Until a fibre is connected, both ports of a transceiver must be kept clean by one removable part that fingers can pull out and that does not fall out in handling. From the nose's front face, in mm, the ports are 4.74 square at the mouth, narrow by 0.2° a side, and have their axes 6.25 apart; in each, a steel snout 2.9 in diameter begins 10.2 inside, with a flange 13.2 inside. The release handle must still swing past: its legs are 12.2 apart, and its bar sweeps at a radius of 9.06 about an axle 3.0 behind the face and 3.45 below the port axes. Some 200,000 are wanted each year.

A soft part can grip a metal port without scratching it, so this is TPE, injection moulded and pulled from the mould along its pegs.

Each peg is 4.6 mm square at the root and tapers to 4.4 mm, so it slides in freely. Four short beads, two on each side, stand about 0.1 mm wider than the port's walls and do the gripping. They are only 4 mm long, which keeps the pull light.

The pegs are 11.5 mm long and cored from the tip with a 3.1 mm bore. The bore caps the last 1.3 mm of the snout and keeps the walls between 0.65 and 0.85 mm at their thinnest.

The head is 12.1 mm wide, 0.05 mm inside each handle leg, and stands 2.2 mm out from the nose. Its top drops by 0.2 mm over the last 1 mm at the front, so its furthest corner is 8.9 mm from the axle and the bar passes. A fingernail pulls the plug out from behind the head's top, which rises by 0.9 mm from the nose outwards. Three grooves 0.3 mm deep across the front face only keep the thumb from slipping.

CAD program (CadQuery, mm):

```python
"""Dust plug. x across from midway between the ports, y into them from 8.8 behind the nose's front face, z up from 5.55 below the port axes."""

import cadquery as cq

FRONT_Y = -8.8
CHEEK_X = 6.05
BROW_Z = 8.6
PORT_X = 6.25 / 2
AXIS_Z = 5.55
HEAD_Y, HEAD_Z, FACE_Z = -11.0, (2.8, 9.5), (6.1, 9.3)
HEAD_X = CHEEK_X
GROOVE_Z, GROOVE_PITCH, GROOVE_L, GROOVE_W = 7.6, 0.9, 10.6, 0.45
PEG_W, PEG_L, PEG_BORE, BEAD_SPAN, BEAD_D, BEAD_L, BEAD_PITCH = 4.6, 11.5, 3.1, 4.95, 0.6, 4.0, 2.8

head = (
    cq.Workplane("YZ")
    .polyline([
        (FRONT_Y, HEAD_Z[0]),
        (FRONT_Y, BROW_Z),
        (HEAD_Y + 1, HEAD_Z[1]),
        (HEAD_Y, FACE_Z[1]),
        (HEAD_Y, FACE_Z[0]),
        (FRONT_Y - 0.7, HEAD_Z[0]),
    ])
    .close()
    .extrude(HEAD_X, both=True)
    .edges()
    .filter(lambda e: abs(e.Center().x) > HEAD_X - 0.1 and e.Center().y < HEAD_Y + 0.9 and e.Length() > 2)
    .fillet(0.3)
)
grooves = (
    cq.Workplane("XZ", origin=(0, HEAD_Y, GROOVE_Z))
    .rarray(1, GROOVE_PITCH, 1, 3)
    .slot2D(GROOVE_L, GROOVE_W)
    .extrude(-0.3)
)
head = head.cut(grooves)

# hollow pegs cap the snouts, and short beads on their sides grip the ports
peg = (
    cq.Workplane("ZX", origin=(PORT_X, FRONT_Y, AXIS_Z))
    .placeSketch(cq.Sketch().rect(PEG_W, PEG_W).vertices().fillet(0.6))
    .extrude(PEG_L, taper=0.5)
    .faces(">Y")
    .edges()
    .chamfer(0.15)
)
beads = (
    cq.Workplane("ZX", origin=(PORT_X, FRONT_Y, AXIS_Z))
    .rarray(BEAD_PITCH, 1, 2, 1)
    .slot2D(BEAD_SPAN, BEAD_D, 90)
    .extrude(BEAD_L, taper=0.5)
)
bore = (
    cq.Workplane("XZ", origin=(PORT_X, FRONT_Y + PEG_L, AXIS_Z))
    .circle(PEG_BORE / 2)
    .extrude(PEG_L, taper=0.5)
)
peg = peg.union(beads).cut(bore)

result = head.union(peg).union(peg.mirror("YZ"))
```
